Air from a robot vacuum's fan has to reach the vents in the right rear wall without leaking back into the body. From the body's centre on the floor (x forward, y left), the fan's outlet, 18 × 18 mm outside, is centred at (−123.7, −49), z 45 to 63, and blows toward −65 degrees; the vents lie between bearings of −126 and −160 degrees at z 60 to 71, in a wall of about 172 inside radius. Below are the fan's deck at z = 43.5, with a rib up to 44.9 that shuts the gap under the outlet, soft foam at 45.5 and the tank's roof at 56.5, above is the shell at 74; two 5 mm posts with 1.75 pilots end at z = 70.3 at (−126, −98) and (−108, −119), and a 7 mm post comes down at (−143, −72). Yearly need: 500,000.

The floor is already there: deck, foam and tank roof. So the duct is only a hood, open below and toward the vents, and it comes off a simple core. ABS is stiff enough at a wall of 1.7.

Its top is at z = 72, 2 below the shell, which leaves 13.8 of height over the tank's roof. In plan it widens from the outlet to the vents, so the air slows before it leaves. A notch fits round the fan's outlet.

The lower edges step with what they stand on: 43.55 on the deck, 56.5 on the roof, and 42 over the foam, which they squeeze by 3.5 to seal. The side walls lean 3 degrees, so that core and cavity shut cleanly at the openings. Two 2.5 holes in the top meet the posts, and a 7.6 hole passes the shell's post.

The lean leaves the top's rear edge at a radius of 171.1, 0.9 short of the wall, and along some 100 of arc the bare edge would leave a slot of about 90 mm² into the body, against about 500 in the vents. So a strip of soft foam, 5 wide and 3 thick, is glued on top along this whole edge and stands out 1.5 past it, where the wall squeezes it by 0.6. At the rear edges of the side walls the gap narrows from 0.9 to about 0.2 at the tank's roof, which is some 9 mm² more on each side. A piece of the same strip closes it: it is glued to the outside of each side wall, reaches out to the same radius of 172.6, and runs from the tank's roof up to z = 75, level with the top strip, whose end butts against it.

The part in CadQuery (millimetres):

```python
"""Exhaust duct."""

import math
import cadquery as cq


def polar(r, angle, centre=(0, 0)):
    return (centre[0] + r * math.cos(math.radians(angle)), centre[1] + r * math.sin(math.radians(angle)))


WALL = 2
DRAFT = 0.6
SCREW_BOSS = 6.6
SMALL_HOLE = 2.5
LEAST_SHUT_OFF = 3
THIN_CORNER = 0.9
BODY_R = 175
DECK_Z = 74
REAR_R = 171.8
TOWER = (-143, -72)
DUCT_X = -78.8
DUCT_HALF = 64
DUCT_DECK = 41.5
FAN = (-118, 0)
FAN_R = 35
FAN_Z = 45
FAN_TURN = -65
EXHAUST_TOP = 72
EXHAUST_FOOT = 42
EXHAUST_WALL = 1.7
EXHAUST_SCREWS = [(-126, -98), (-108, -119)]
TANK_X = -100
TANK_ROOF = 54.5
FAN_BAY = (-55, 0)
FAN_BAY_R = 102

MOUTH = [polar(off, FAN_TURN - 90, polar(40, FAN_TURN, FAN)) for off in (38, 14)]


def shrunk(points, by):
    """A clockwise polygon with its sides moved inward, its corners kept sharp."""
    moved = []
    for (x0, y0), (x, y), (x1, y1) in zip(points[-1:] + points[:-1], points, points[1:] + points[:1]):
        a, b = math.hypot(x - x0, y - y0), math.hypot(x1 - x, y1 - y)
        n0 = ((y - y0) / a, (x0 - x) / a)
        n1 = ((y1 - y) / b, (x - x1) / b)
        k = by / (1 + n0[0] * n1[0] + n0[1] * n1[1])
        moved.append((x + k * (n0[0] + n1[0]), y + k * (n0[1] + n1[1])))
    return moved


def drafted(points, z0, z1, angle=DRAFT):
    """The clockwise polygon, lying at z0, drawn to z1 and narrowing on its way by the draft angle."""
    top = shrunk(points, (z1 - z0) * math.tan(math.radians(angle)))
    low = [(x, y, z0) for x, y in points]
    high = [(x, y, z1) for x, y in top]
    sides = zip(low, low[1:] + low[:1], high[1:] + high[:1], high)
    faces = [
        cq.Face.makeFromWires(cq.Wire.makePolygon(list(ring), close=True))
        for ring in [low, high, *sides]
    ]
    return cq.Workplane(obj=cq.Solid.makeSolid(cq.Shell.makeShell(faces)))


def drafted_disc(r, z0, z1, angle=DRAFT, centre=(0, 0)):
    r1 = r - (z1 - z0) * math.tan(math.radians(angle))
    return cq.Workplane(obj=cq.Solid.makeCone(r, r1, z1 - z0, cq.Vector(*centre, z0)))


def holes(points, d, z0, z1):
    return cq.Workplane("XY", origin=(0, 0, z0)).pushPoints(points).circle(d / 2).extrude(z1 - z0)


def duct_corners(inset, front):
    half = DUCT_HALF + WALL - inset
    left = [(front, half), (-106 + inset, half), (-132 + inset, 46 - inset), (-146 + inset, 15)]
    return left + [(x, -y) for x, y in left[::-1]]


def exhaust_form(inset):
    """From the fan's outlet over the tank's roof to the vents; it is open toward the vents, and stands on the fan duct, the foam and the roof."""
    plan = MOUTH + [(TANK_X - 0.5, -72), (TANK_X - 0.5, -170), (-190, -62)]
    return drafted(shrunk(plan, inset + 0.01), EXHAUST_FOOT, EXHAUST_TOP - inset, LEAST_SHUT_OFF)


def exhaust_core():
    """The core with its outside edges rounded, but for those of its mouth."""
    inside_corner = cq.Vector(*MOUTH[0], (EXHAUST_FOOT + EXHAUST_TOP - EXHAUST_WALL) / 2)
    return (
        exhaust_form(EXHAUST_WALL)
        .edges("not <Z")
        .filter(lambda e: (e.Center() - inside_corner).Length > 5)
        .fillet(THIN_CORNER)
    )


def exhaust_end(inset=0):
    """The duct ends just inside the rear wall; strips of foam, glued on top and outside the side walls, close the gap."""
    return drafted_disc(REAR_R + 0.9 - inset, DUCT_DECK, DECK_Z, LEAST_SHUT_OFF)


def exhaust_notch():
    y0, y1 = -FAN_R - 0.4, -16.5
    return (
        cq.Workplane("XY")
        .center((30 + 46) / 2, (y0 + y1) / 2)
        .rect(46 - 30, y1 - y0)
        .extrude(FAN_Z + 18.3 - DUCT_DECK, taper=DRAFT)
        .rotate((0, 0, 0), (0, 0, 1), FAN_TURN)
        .translate((*FAN, DUCT_DECK))
    )


# the tank's roof, all around the fan bay
roof = drafted_disc(BODY_R, DUCT_DECK, TANK_ROOF + WALL).cut(
    drafted_disc(FAN_BAY_R - 3.7, DUCT_DECK, TANK_ROOF + WALL, -DRAFT, FAN_BAY)
)

# the fan duct
duct = (
    cq.Workplane("XY", origin=(0, 0, DUCT_DECK))
    .polyline(duct_corners(-0.2, DUCT_X))
    .close()
    .extrude(WALL + 0.05)
    .edges("|Z and (not >X)")
    .fillet(6)
)

result = (
    exhaust_form(0)
    .intersect(exhaust_end())
    .cut(exhaust_core())
    .cut(exhaust_notch())
    .cut(roof)
    .cut(duct)
    .cut(holes([TOWER], SCREW_BOSS + 1, EXHAUST_TOP - EXHAUST_WALL, EXHAUST_TOP))
    .cut(holes(EXHAUST_SCREWS, SMALL_HOLE, EXHAUST_TOP - EXHAUST_WALL, EXHAUST_TOP))
)
```
